A vehicle's fabric roof is stretched over thin steel bows, which must stand clear above two 28 mm pipes that cross under them at right angles. The part wanted here joins a bow to a pipe at each of six crossings, 300 a year. The bow is a 16 mm tube whose underside lies 48 mm above the pipe's axis; it presses down with 150 N, and wind may push it along the pipe with 50 N. Rain reaches everything.

I make it a flat plate that is threaded on the pipe. A 28.3 mm hole goes round the 28 mm pipe, so the plate can't drop off before it is welded, and its height is set by the cut and not by the welder.

The plate stands square to the pipe and in line with the bow. It widens from 34 mm at the pipe's axis to 48 mm at the top, which gives the thin bow a long seat. A ring 37 mm across leaves 4.3 mm of steel round the hole.

The weak way is along the pipe. There 50 N at the bow's axis bends the 4 mm plate just above the ring with about 18 N/mm². S235 is ample. The plate is laser cut and welded bare, and the frame of pipes, plates and bows is zinc plated only after that: welding through zinc gives off harmful fumes, and leaves the seams to rust in the rain.

The part in build123d (millimetres):

```python
"""Bow riser. Threaded on a canopy pipe, it carries a bow."""

from build123d import *

CUT = Mode.SUBTRACT
PIPE_D = 28
BOW_D = 16
PIPE_Z = 1645
BOW_Z = 1701
RISER_T = 4


def front_plane(y):
    """Sketches in x and z; what is extruded from it grows forward."""
    return Plane.XZ.offset(-y)


def outline(points):
    """A face from (u, v) or (u, v, corner radius) points."""
    with BuildSketch(mode=Mode.PRIVATE) as sketch:
        Polygon(*[tuple(p)[:2] for p in points], align=None)
        for u, v, radius in (p for p in points if isinstance(p, tuple) and len(p) > 2 and p[2]):
            fillet(sketch.vertices().sort_by_distance((u, v, 0))[0], radius)
    face = sketch.sketch_local.face()
    return face if face.normal_at().Z > 0 else -face


def disc(d, at=(0, 0)):
    return Face(Wire.make_circle(d / 2, Plane(at)))


def prism(face, plane, height, mode=Mode.ADD):
    extrude(plane * (face if isinstance(face, Face) else outline(face)), height, dir=plane.z_dir, mode=mode)


with BuildPart() as part:
    top, plane = BOW_Z - BOW_D / 2 - PIPE_Z, front_plane(RISER_T / 2)
    prism([(-17, 0), (17, 0), (24, top), (-24, top)], plane, RISER_T)
    prism(disc(PIPE_D + 9), plane, RISER_T)
    prism(disc(PIPE_D + 0.3), plane, RISER_T, CUT)

result = part.part
```
